A rover's rocker arm is an aluminium tube, 35 mm outside and 31 mm inside, gripped by a printed plastic hub that is split along the tube. Clamping alone may slip as the plastic creeps, so a pin is to cross the tube and both hub halves and stop the tube from turning.

Take the tube's axis as datum. The hole is reamed 8 mm through hub and tube. On each side the plastic ends in a flat seat 25 mm from the axis, at the bottom of a 10 mm counterbore that takes an M5 button head. The pin must stay put without squeezing the plastic.

In a skid turn the tube twists the joint with 16 N m. A 7.5 mm cable runs through the tube past the pin. The hub works outdoors in sand and rain. Eight are needed each year.

Twist reaches the plastic as a pair of forces, one on each side of the tube. About 7 mm of pin bears there, centred 21 mm from the axis, so each force is 16 N m / 42 mm = 380 N. On an 8 mm pin that is about 7 MPa, which PETG bears, as it comes only in turns. The cable still has 11.5 mm beside the pin.

I turn it from 6061 bar, 7.97 mm across, so it slides into the reamed hole with 0.03 mm of play. It is 50 mm long, exactly from seat to seat. The M5 screws therefore tighten against the pin's own ends, and the plastic isn't left under load.

Each end is tapped 12 mm deep, which leaves the middle solid. Where the tube's wall shears it, the pin is a ring round the thread. There 485 N on 30 mm² is 16 MPa, so steel would gain nothing. Chamfers of 0.5 mm lead it in.

The model, in CadQuery:

```python
"""Hub pin. Its two screws seat on its ends, so that no plastic is left to creep."""

import cadquery as cq

PITCH, TAP_DRILL = {4: 0.7, 5: 0.8, 6: 1, 8: 1.25, 10: 1.5}, {4: 3.3, 5: 4.2, 6: 5, 8: 6.8, 10: 8.5}
CROSS_SEAT = 25
CROSS_PIN_D, CROSS_PIN_PLAY, CROSS_PIN_TAP_L = 8, 0.03, 12  # pins in reamed holes take the tubes' twist, 16 N m in a skid turn, at 7 MPa


def drill_depth(thread, depth):
    return depth + 2 * PITCH[thread]


def tapped(thread, depth):
    """Blind threads with the core hole and its 118 degree point under them."""
    core, floor = TAP_DRILL[thread] / 2, drill_depth(thread, depth)
    outline = [(0, 0), (thread / 2, 0), (thread / 2, -depth), (core, -depth), (core, -floor), (0, -floor - 0.6 * core)]
    return cq.Workplane("XZ").polyline(outline).close().revolve(360, (0, 0, 0), (0, 1, 0))


hole = tapped(5, CROSS_PIN_TAP_L).translate((0, 0, CROSS_SEAT))

result = (
    cq.Workplane("XY")
    .cylinder(2 * CROSS_SEAT, (CROSS_PIN_D - CROSS_PIN_PLAY) / 2)
    .edges("%CIRCLE")
    .chamfer(0.5)
    .cut(hole)
    .cut(hole.mirror("XY"))
)
```
